Four legs carry a 3.7 kg camera drone on the ground. One shape must serve all four places, at 2,000 a year.

Each leg hangs under a 1.6 mm plate. Take the datum midway between two M2.5 screws that stand 23 mm apart; outward is square to their line.

- A third M2.5 screw stands 21.5 mm inward of the datum. The plate ends 3.5 mm outside the datum.
- The leg points 28° away from outward, to the left in two places and to the right in the others.
- The plate has a 2.1 mm locating hole at the datum, and a slot 2.1 mm wide 19 mm behind it on the leg's own line.
- The ground lies 146.5 mm below the plate. The foot should touch it 75 to 95 mm out along the leg.
- Landing puts 60 N upwards on the foot.
- One leg carries a 3 g compass on a 10 mm square pad, on its inner edge.
- Damp grass, sun.

Glass-filled nylon takes knocks and damp, and 2,000 legs a year justify a mould. The leg is moulded lying on its side and drafted from its middle plane. Pockets from both faces leave a 2.4 mm web inside a 1.6 mm rim; the 10 mm width also seats the compass pad.

The flange has six holes. Turned either way, the leg finds three of them under the screws. Two 2 mm pegs place it, and the inner one finds its slot only at the right angle. A slide in the mould forms the seat, pegs and holes.

The foot stands 84 mm out, or 74 mm measured square to the screws' line. Levered about the plate's edge, 60 N there pulls the third screw with up to 60 × 71/25 = 170 N. The flange is therefore 4.4 mm thick at its inner end and 2.6 mm elsewhere. I estimate 60 MPa at the notch below the hump, against about 110 MPa for damp nylon; a loading test must confirm it.

The part in CadQuery (millimetres):

```python
"""Landing leg: x runs out along the leg from the datum between the two screws; z = 0 on the ground, and the plate's underside is at z = 146.5."""

import math
import cadquery as cq

LEG_H = 146.5
DRAFT = 1
RIB_DRAFT = 0.6
FRAME_HOLE = 2.9
LEAD_IN = 0.3
PEG_D, PEG_H = 2, 1.4  # two pegs locate the leg in the plate
ROOT_X, ROOT_Y = 118, 11.5  # the two screws beside the datum: out from the drone's middle, and to each side
TONGUE_X = 96.5  # the third screw, out from the drone's middle
LEG_TURN = 28
LEG_W, LEG_WEB, LEG_RIM = 10, 2.4, 1.6
FLANGE_L, FLANGE_W, FLANGE_T = 22.6, 28, 2.6
LEG_HUMP = [(19.5, 144), (15.5, 145.7), (10, LEG_H - 0.2)]
LEG_NOTCH, LEG_NOTCH_R = [(34.5, 135), (32.5, 131.8), (28.7, 134.2), (30.3, 137)], 1.5
LEG_KNEE = [(59.3, 115), (57, 118.9), (54, 121.8)]
LEG_BACK = [(86, 5), (80.7, 62)]
LEG_FOOT = [(79, 0), (89.3, 0), (89.3, 0.8)]
LEG_BELLY = [(73, 55), (47.5, 109), (19, 130), (2, 136)]
TAIL_END, TAIL_T, TAIL_STEP, KEEL_END = -23.5, 4.4, (-9, -13), 140.6  # the flange runs on inward under the plate, on a keel, to a third screw
LEG_CORES = [[(-24, 142), (-24, 138), (-13, 138), (-13, 140.6), (2.5, 138.2), (8.5, 136.2), (8.5, 142)], [(23, 130.6), (30.5, 127), (30.3, 129.3), (25.5, 131.9)]]
LEG_WINDOWS = [((16, 140.3), (21.5, 136.6), 5.8), ((38.6, 126.1), (48.2, 119.4), 6.8)]
LEG_POCKETS = [(3.5, 40, 0, 1.8), (42.3, 81, 1.5, 2.6), (83.3, 116.5, 4.3, 3)]  # from, to, slant of the top, corner radius


def lean(depth, angle=DRAFT):
    return depth * math.tan(math.radians(angle))


def polar(r, angle):
    return r * math.cos(math.radians(angle)), r * math.sin(math.radians(angle))


def corners_near(wire, *points):
    return [min(wire.Vertices(), key=lambda v: math.dist(v.toTuple()[:2], p)) for p in points]


def peg():
    """A locating peg with its lead-in, up from z = 0."""
    return (
        cq.Workplane("XY", origin=(0, 0, -LEAD_IN))
        .circle(PEG_D / 2)
        .extrude(LEAD_IN + PEG_H)
        .edges(">Z")
        .chamfer(LEAD_IN)
    )


LEG_HOLES = [(x * ROOT_Y * math.sin(math.radians(LEG_TURN)), y * ROOT_Y * math.cos(math.radians(LEG_TURN))) for x in (-1, 1) for y in (-1, 1)]
TAIL_HOLES = [polar(TONGUE_X - ROOT_X, side * LEG_TURN) for side in (-1, 1)]
LEG_PEGS = [(0, 0), (TAIL_HOLES[0][0], 0)]  # the inner one finds its slot only if the leg is turned the right way


def leg_profile():
    outline = (
        cq.Workplane("XY")
        .moveTo(*LEG_FOOT[0])
        .threePointArc(LEG_BELLY[0], LEG_BELLY[1])
        .tangentArcPoint(LEG_BELLY[2], relative=False)
        .tangentArcPoint(LEG_BELLY[3], relative=False)
        .lineTo(TAIL_END + 1, KEEL_END)
        .lineTo(TAIL_END + 1, LEG_HUMP[-1][1])
        .lineTo(*LEG_HUMP[2])
        .threePointArc(LEG_HUMP[1], LEG_HUMP[0])
        .lineTo(*LEG_NOTCH[3])
        .lineTo(*LEG_NOTCH[2])
        .lineTo(*LEG_NOTCH[1])
        .lineTo(*LEG_NOTCH[0])
        .lineTo(*LEG_KNEE[2])
        .threePointArc(LEG_KNEE[1], LEG_KNEE[0])
        .threePointArc(LEG_BACK[1], LEG_BACK[0])
        .lineTo(*LEG_FOOT[2])
        .lineTo(*LEG_FOOT[1])
        .close()
        .val()
    )
    return outline.fillet2D(LEG_NOTCH_R, corners_near(outline, *LEG_NOTCH[1:3]))


def leg_pockets():
    """The recesses in each side, which leave a rim and a web."""
    def along(arc, rim, low, high):
        centre, r = arc.arcCenter(), arc.radius() + rim
        return [(centre.x + math.sqrt(r * r - (z - centre.y) ** 2), z) for z in (low, (low + high) / 2, high)]

    back = cq.Edge.makeThreePointArc(*[cq.Vector(*p) for p in (*LEG_BACK, LEG_KNEE[0])])
    belly = cq.Edge.makeThreePointArc(*[cq.Vector(*p) for p in (LEG_FOOT[0], *LEG_BELLY[:2])])
    pockets = []
    for low, high, slant, corner in LEG_POCKETS:
        outer, inner = along(back, -LEG_RIM, low, high), along(belly, LEG_RIM, low, high - slant)
        pocket = (
            cq.Workplane("XY")
            .moveTo(*outer[0])
            .threePointArc(outer[1], outer[2])
            .lineTo(*inner[2])
            .threePointArc(inner[1], inner[0])
            .close()
            .val()
        )
        pockets.append(pocket.fillet2D(corner, pocket.Vertices()))
    for corners in LEG_CORES:
        core = cq.Workplane("XY").polyline(corners).close().val()
        pockets.append(core.fillet2D(0.6, core.Vertices()))
    return pockets


def leg_windows():
    windows = []
    for a, b, wide in LEG_WINDOWS:
        middle = ((a[0] + b[0]) / 2, (a[1] + b[1]) / 2)
        angle = math.degrees(math.atan2(b[1] - a[1], b[0] - a[0]))
        windows.append(cq.Workplane("XY").pushPoints([middle]).slot2D(math.dist(a, b) + wide, wide, angle).val())
    return windows


def sunk(outline, depth):
    """What a recess takes out: down from the leg's side, narrowing by the draft."""
    floor = outline.offset2D(-lean(depth), "intersection")[0]
    return cq.Solid.makeLoft(
        [
            outline.moved(cq.Location(cq.Vector(0, 0, LEG_W / 2))),
            floor.moved(cq.Location(cq.Vector(0, 0, LEG_W / 2 - depth))),
        ],
        True,
    )


def leg_flange():
    """Thin where it shows, and thicker at its tail; drafted from the middle plane."""
    sections = []
    for out in (-FLANGE_W / 2, 0, FLANGE_W / 2):
        less = lean(abs(out), RIB_DRAFT)
        thin, thick = LEG_H - FLANGE_T + less, LEG_H - TAIL_T + less
        points = [
            (FLANGE_L / 2 - less, LEG_H),
            (TAIL_END + less, LEG_H),
            (TAIL_END + less, thick),
            (TAIL_STEP[1], thick),
            (TAIL_STEP[0], thin),
            (FLANGE_L / 2 - less, thin),
        ]
        sections.append(cq.Workplane("XZ").workplane(offset=out).polyline(points).close().val())
    return cq.Workplane(obj=cq.Solid.makeLoft(sections, True))


def leg_pins(flange):
    """The flange's six holes: a leg turned either way finds three of them in line with the plate's three screws."""
    return (
        cq.Workplane("XY", origin=(0, 0, LEG_H))
        .pushPoints(LEG_HOLES + TAIL_HOLES)
        .circle(FRAME_HOLE / 2)
        .extrude(-(TAIL_T + 1))
        .intersect(flange)
    )


def make_leg():
    # lying on its middle plane, and drafted from there
    half = cq.Workplane("XY").add(leg_profile()).toPending().extrude(LEG_W / 2, taper=DRAFT)
    for pocket in leg_pockets():
        half = half.cut(cq.Workplane(obj=sunk(pocket, (LEG_W - LEG_WEB) / 2)))
    for window in leg_windows():
        half = half.cut(cq.Workplane(obj=sunk(window, LEG_W / 2)))

    flange = leg_flange()
    leg = (
        half.rotate((0, 0, 0), (1, 0, 0), 90)
        .mirror("XZ", union=True)
        .union(flange)
        .cut(leg_pins(flange))
    )
    for x, y in LEG_PEGS:
        leg = leg.union(peg().translate((x, y, LEG_H)))
    return leg


result = make_leg()
```
